Where a live graphite rod ends in the plasma furnace, its thread must not stay exposed to the gas. The rod is 8 mm, threaded M8 × 1.25, and stands 8.75 mm out of the flat graphite ear that it clamps. Your part tightens on it with 0.3 N m, about 188 N of pull, and covers its end. It must not bottom on the rod before it clamps.

After some dozens of runs the whole assembly is dipped in hydrofluoric acid, rinsed and dried, then pumped down to 2 mbar, so no liquid or gas may stay trapped inside. Working temperature is 480 °C. Metal isn't allowed, and the joint must stay tight on the graphite rod. Quantity: 2,400 a year.

This is a closed nut in the same kind of graphite as the rod, so both grow alike. A hexagon, 13 mm across flats and 10 mm high, takes the spanner. Above it a 2 mm collar and a dome of 6 mm radius cover the rod's end without a sharp edge.

The thread runs 12.5 mm deep. The rod enters 8.75 mm, a little over one diameter, and leaves 3.75 mm, or three pitches, before the thread ends. The nut therefore clamps before it can bottom. The tap drill goes to 14.5 mm, which leaves about 1.8 mm of wall under the dome.

A closed cavity would hold acid and outgas, so a 1.5 mm vent runs out through the top. Drilling, tapping, venting and shaping the dome are all done on one axis in the lathe, from hexagonal stick.

The part in FreeCAD (millimetres):

```python
"""Cap nut. Vented through the dome, so that it rinses and pumps out."""

import math

import FreeCAD as App
import Part
from FreeCAD import Vector

BODY_D, END_D = 6, 8
CORE_D = {BODY_D: 5, END_D: 6.8}
NUT_AF, NUT_H, NUT_BAR, NUT_CHAMFER = 13, 10, 16, 30
DOME_D, DOME_COLLAR = 12, 2
NUT_SINK, CAP_THREAD, CAP_CORE, VENT_D = 0.3, 12.5, 14.5, 1.5
NUT_DROP = (NUT_BAR - DOME_D) / 2 * math.tan(math.radians(NUT_CHAMFER))
NUT_BLANK = [(DOME_D / 2, 0), (NUT_BAR / 2, NUT_DROP), (NUT_BAR / 2, NUT_H - NUT_DROP), (DOME_D / 2, NUT_H)]


def hexagon():
    """A nut's body on z = 0, its corners chamfered on both sides."""
    profile = [Vector(x, 0, z) for x, z in [(0, 0), *NUT_BLANK, (0, NUT_H), (0, 0)]]
    blank = Part.Face(Part.makePolygon(profile)).revolve(Vector(0, 0, 0), Vector(0, 0, 1), 360)
    corner_r = NUT_AF / 2 / math.cos(math.radians(30))
    corners = [
        Vector(corner_r * math.cos(math.radians(a)), corner_r * math.sin(math.radians(a)), 0)
        for a in range(0, 360, 60)
    ]
    prism = Part.Face(Part.makePolygon(corners + corners[:1])).extrude(Vector(0, 0, NUT_H))
    return prism.common(blank)


collar = Part.makeCylinder(DOME_D / 2, DOME_COLLAR, Vector(0, 0, NUT_H))
dome = Part.makeSphere(DOME_D / 2, Vector(0, 0, NUT_H + DOME_COLLAR), Vector(0, 0, 1), 0, 90, 360)
part = hexagon().fuse(collar).fuse(dome).removeSplitter()

sink_r = END_D / 2 + NUT_SINK
part = part.cut(Part.makeCylinder(END_D / 2, CAP_THREAD))
part = part.cut(Part.makeCone(sink_r, 0, sink_r))
part = part.cut(Part.makeCylinder(CORE_D[END_D] / 2, CAP_CORE))
part = part.cut(Part.makeCylinder(VENT_D / 2, NUT_H + DOME_COLLAR + DOME_D))

result = part.removeSplitter()
Part.show(result)
```
